Between the lower body and the deck of a driverless cart runs a dark band, z 187 to 217 mm above the floor. It closes the body, holds the controls and leaves a laser scanner its view. x runs across, y to the rear; corners centre on (±204, ±298).

- Below: shell rims, 72 mm inside radius at the corners.
- Above: a flat plate bonded on at z 217.
- Six M6 posts, 13 mm across flats, tops at z 214, at (±254, ±98) and (±55, 346). Each screw stands in an 8 mm sleeve.
- Scanner at (0, −310), 64 mm head, looking out near z 200. It needs 120° free to each side of straight ahead, and slides out forward.
- Rear, z 200: 19 mm buttons at x −96, −130, −164; 16 mm sockets at x 89, 122, 155. One more 19 mm button on the left at y 283.
- A 372 mm light on each side, its middle at y 80, with a 4 mm lead at y 226, z 196.
- Units within x ±243, y −120 to 325 are serviced from above; between the side posts their screws lie out to x ±250.
- 300 a year.

Wall, floor and rim of the band can be one shell, so it is thermoformed in black ABS, 3 mm thick. The walls lean in by 3° to leave the form, and the top edge is rounded at 6 mm. A 3 mm sheet can't follow a sharp foot, so where the walls meet floor and rim, the foot is rounded at 1 mm above and 4 mm beneath, which keeps the sheet's thickness round the bend.

In front the band is cut back to a V from the scanner's middle, 125° to each side, with a 44 mm radius niche round the head. The floor ahead of it stays, so the band is also the bottom of the laser's slot. A 68 mm wide slot, open forward, lets the scanner out.

The rim at the foot has 71.5 mm corner radius, 0.5 mm inside the shells. The top is opened over the units, 486 mm wide and 514 between the side posts, and what is left is a ledge for the plate above.

Button holes are 19.2 mm, socket holes 16.2, lead holes 6. The posts' holes are 10 mm, since the plastic grows with warmth.

The model, in build123d:

```python
"""Band liner."""

import math
from build123d import *

CORNER_X, CORNER_Y = 204, 298
SHELL_Z1 = 187
BAND_R, BAND_Z1, LINER, LINER_DRAFT, LINER_EDGE, LINER_RIM_R = 69, 217, 3, 3, 6, 71.5
LINER_FOOT = 1  # radius above, where the walls meet floor and rim; beneath, the sheet's thickness is added
SCANNER_Y, SCAN_HALF_ANGLE, SCANNER_NICHE, SCANNER_HEAD = -310, 125, 44, 64  # the laser slot opens 125 degrees to each side
BAND_Z = 200  # height of the buttons and sockets
BUTTON_X, BUTTON_HOLE = (-96, -130, -164), 19.2  # start, stop and power
SOCKET_X = (89, 122, 155)
SOCKET_HOLE = 16.2
RELEASE_Y = 283
SIDE_LIGHT_Y = 80
SIDE_LIGHT_L = 372
SIDE_LED_Z = 196
LEAD_HOLE = 6
LINER_HOLE = 10


def four(x, y):
    return [(x, y), (-x, y), (x, -y), (-x, -y)]


def both(x, y):
    return [(x, y), (-x, y)]


TRAY_POSTS, BAND_POSTS = four(254, 98), both(55, 346)
SCANNER_W = 80
LINER_OPENING = (243, -122, 330, 104, -226, 20)  # half width, its front, rear, half width and y of the nose, corner
LINER_BAY = (514, 174, 8)  # between the posts it is wider, over the screws of drives, computer and board


def band_plan(inset=0.0):
    """The black band's foot: closed at the rear and the sides, and cut back to a V round the scanner."""
    rise = math.tan(math.radians(SCAN_HALF_ANGLE - 90))
    x = CORNER_X + BAND_R
    with BuildSketch(mode=Mode.PRIVATE) as plan:
        Polygon((0, SCANNER_Y), (x, SCANNER_Y + x * rise), (x, CORNER_Y + BAND_R), (-x, CORNER_Y + BAND_R), (-x, SCANNER_Y + x * rise), align=None)
        fillet(plan.vertices().group_by(Axis.Y)[-1], BAND_R)
        with Locations((0, SCANNER_Y)):
            Circle(SCANNER_NICHE, mode=Mode.SUBTRACT)
        fillet(plan.vertices().filter_by_position(Axis.Y, SCANNER_Y, 0), 2 * LINER_EDGE)
        if inset:
            offset(amount=-inset)
    return plan.sketch


def band_body(inset=0.0):
    draft = math.radians(LINER_DRAFT)
    with BuildPart() as band:
        extrude(Pos(0, 0, SHELL_Z1 - inset) * band_plan(inset * (1 - math.sin(draft)) / math.cos(draft)), BAND_Z1 - SHELL_Z1, dir=(0, 0, 1), taper=LINER_DRAFT)
        fillet(band.edges().group_by(Axis.Z)[-1], LINER_EDGE - inset)
    return band.part


def plan(r):
    with BuildSketch(mode=Mode.PRIVATE) as outline:
        RectangleRounded(2 * (CORNER_X + r), 2 * (CORNER_Y + r), r)
    return outline.sketch


def liner_opening():
    x, front, rear, nose_x, nose_y, radius = LINER_OPENING
    with BuildSketch(mode=Mode.PRIVATE) as opening:
        Polygon((nose_x, nose_y), (x, front), (x, rear), (-x, rear), (-x, front), (-nose_x, nose_y), align=None)
        fillet(opening.vertices(), radius)
        RectangleRounded(*LINER_BAY)
    return opening.sketch


def scanner_slot():
    """Open to the front, where the scanner slides out."""
    with BuildSketch(mode=Mode.PRIVATE) as slot:
        with Locations((0, SCANNER_Y - SCANNER_W / 2)):
            SlotCenterToCenter(SCANNER_W, SCANNER_HEAD + 4, rotation=90)
    return slot.sketch


def on_band(x, y, z):
    """A place on the band's leaning wall, looking out: at x on the rear if y is None, else at y on the side x = 1 or -1."""
    draft = math.radians(LINER_DRAFT)
    r = BAND_R - (z - SHELL_Z1) * math.tan(draft)
    if y is None:
        return Plane((x, CORNER_Y + r, z), x_dir=(-1, 0, 0), z_dir=(0, math.cos(draft), math.sin(draft))).location
    return Plane((x * (CORNER_X + r), y, z), x_dir=(0, x, 0), z_dir=(x * math.cos(draft), 0, math.sin(draft))).location


BUTTONS_AT, SOCKETS_AT = ([on_band(x, None, BAND_Z) for x in row] for row in (BUTTON_X, SOCKET_X))
RELEASE_AT = on_band(1, RELEASE_Y, BAND_Z)
SIDE_LEADS_AT = [on_band(side, SIDE_LIGHT_Y + SIDE_LIGHT_L / 2 - 40, SIDE_LED_Z) for side in (1, -1)]
BAND_HOLES = {BUTTON_HOLE: [*BUTTONS_AT, RELEASE_AT], SOCKET_HOLE: SOCKETS_AT, LEAD_HOLE: SIDE_LEADS_AT}

with BuildPart() as liner:
    add(band_body())
    extrude(Pos(0, 0, SHELL_Z1) * plan(LINER_RIM_R), -LINER)
    fillet(liner.faces().filter_by(Axis.Z).sort_by(Axis.Z)[1].inner_wires()[0].edges(), LINER_FOOT)  # the foot, above
    add(band_body(LINER), mode=Mode.SUBTRACT)
    fillet(liner.faces().filter_by(Axis.Z).sort_by(Axis.Z)[0].inner_wires()[0].edges(), LINER_FOOT + LINER)  # and beneath
    with BuildSketch(Plane.XY.offset(BAND_Z1)):
        add(liner_opening())
        with Locations(*TRAY_POSTS, *BAND_POSTS):
            Circle(LINER_HOLE / 2)
    extrude(amount=-2 * LINER, mode=Mode.SUBTRACT)
    extrude(Pos(0, 0, SHELL_Z1) * scanner_slot(), 1.5 * LINER, both=True, mode=Mode.SUBTRACT)
    for d, places in BAND_HOLES.items():
        with Locations(*places):
            Cylinder(d / 2, 3 * LINER, mode=Mode.SUBTRACT)

result = liner.part
```
